Six axial fans stand in a drawer in two rows of three, 178 mm apart both ways, and blow upward at 7000 rpm. When the drawer is pulled out, fingers must not reach the rotors from above. Each fan is 51 mm high, with a bore of 148 mm and a hub of 72 mm. Two through holes for M4 screws lie 81 mm in front of and behind its axis. The screws come from below and must also hold the guard, with no loose nuts that could fall into a rotor. The drawer is 548 mm wide and 386 mm deep inside, and a fixed deck passes 23 mm above the fans. Air flow matters, as each fan moves about 0.12 m³/s. The yearly need is 40.

One plate over all six fans replaces six separate guards and ties the fans together at the top. It is 534 x 356 mm, three by two fan pitches, laser cut from 2 mm galvanised sheet, so no coating follows.

Over each fan I cut four rings of slots 8 mm wide, which stop a finger, with webs of 2.5 mm and eight spokes. The middle stays solid to 69 mm diameter, where the hub blocks the air anyway. The slots open about 10,000 of the 13,100 mm² between hub and bore, or 76%.

The twelve screw holes are tapped M4 in the plate itself. Two millimetres gives nearly three turns, which is enough to hold a fan and leaves no nut to drop. At 2 mm thick the guard leaves 21 mm to the deck.

CAD program (CadQuery, mm):

```python
"""Fan guard. Lies on the six fans and comes out with them. Their screws pass up through them into it."""

import cadquery as cq

SKIN_T = 2
FAN_D = 172
FAN_BORE = 148
FAN_SCREW = 81
FAN_PITCH = 178
GRILLE_SLOT, GRILLE_WEB, GRILLE_RINGS, GRILLE_SPOKES = 8, 2.5, 4, 8
FANS = [(i * FAN_PITCH, j * FAN_PITCH / 2) for i in (-1, 0, 1) for j in (-1, 1)]


def fan_screws():
    return [(x, y + dy) for x, y in FANS for dy in (-FAN_SCREW, FAN_SCREW)]


def fan_grille():
    grille = cq.Sketch()
    for ring in range(GRILLE_RINGS):
        r = FAN_BORE / 2 - ring * (GRILLE_SLOT + GRILLE_WEB)
        grille = grille.circle(r).circle(r - GRILLE_SLOT, mode="s")
    return (
        grille.parray(FAN_D / 4, 0, 360, GRILLE_SPOKES)
        .rect(FAN_D / 2, GRILLE_WEB, mode="s")
        .reset()
    )


guard = (
    cq.Workplane("XY")
    .box(3 * FAN_PITCH, 2 * FAN_PITCH, SKIN_T, centered=(True, True, False))
    .edges("|Z")
    .fillet(6)
)
guard = guard.pushPoints(FANS).placeSketch(fan_grille()).cutBlind(SKIN_T)
guard = guard.pushPoints(fan_screws()).circle(4 / 2).cutBlind(SKIN_T)

result = guard
```
